- Catches a horizontal oil pipe near its outlet flange, so that the line connected outside cannot bend the joints further in.
- Datum: the cold pipe's axis. The pipe is 48.3 mm in diameter.
- A steel rail, 60 mm wide, crosses over the pipe with its flat underside 98 mm above the axis.
- At 180 °C the pipe stands up to 1.1 mm to the side and 0.9 mm lower, and must still be free.
- Load: up to 500 N, in any direction across the pipe.
- A second pipe runs parallel, 170 mm away. The bare length of pipe under the rail is about 50 mm.
- 120 a year.

The pipe has to be caught, not gripped. Hot, its axis moves √(1.1² + 0.9²) = 1.4 mm, so the hole is 52.3 mm and leaves 2 mm all round.

The rest is a flat piece of 8 mm S235, laser cut, with its top edge welded under the rail. It needs no bend, bolts or clamp; it is slid over the pipe's end before the outer flange goes on. At 84.3 mm wide it leaves half the pitch free for the neighbouring pipe. At least 16 mm of steel remains round the hole: 500 N downward on two sections of 16 × 8 mm is 2 MPa, and sideways it bends the top edge with 5 MPa. The thickness gives the weld a broad foot and the pipe a smooth edge to slide on.

CAD program (FreeCAD, mm):

```python
"""Oil pipe hanger."""

import FreeCAD as App
import Part
from FreeCAD import Vector

CASE_RAIL_H = 120
FLOOR_TOP, FLOOR_T = 860, 12
FLOOR_UNDER = FLOOR_TOP - FLOOR_T
BEAM_H = 200
CASE_RAIL_TOP = FLOOR_UNDER - BEAM_H
CASE_RAIL_UNDER = CASE_RAIL_TOP - CASE_RAIL_H
PIPE_Z = 430
OIL_PIPE = 48.3
HANGER_T, HANGER_LAND = 8, 18
HOT_PIPE_PLAY = 4  # in its hanger: at 180 C an oil pipe stands 1.1 to the side and 0.9 lower


def block(x, y, z):
    """A box between pairs of coordinates; a single number is a width about zero."""
    spans = [sorted(v) if isinstance(v, tuple) else (-v / 2, v / 2) for v in (x, y, z)]
    return Part.makeBox(*(high - low for low, high in spans), Vector(*(low for low, _ in spans)))


p = block(OIL_PIPE + 2 * HANGER_LAND, (-OIL_PIPE / 2 - HANGER_LAND, CASE_RAIL_UNDER - PIPE_Z), (0, HANGER_T))
p = p.cut(Part.makeCylinder((OIL_PIPE + HOT_PIPE_PLAY) / 2, HANGER_T))

result = p
Part.show(result)
```
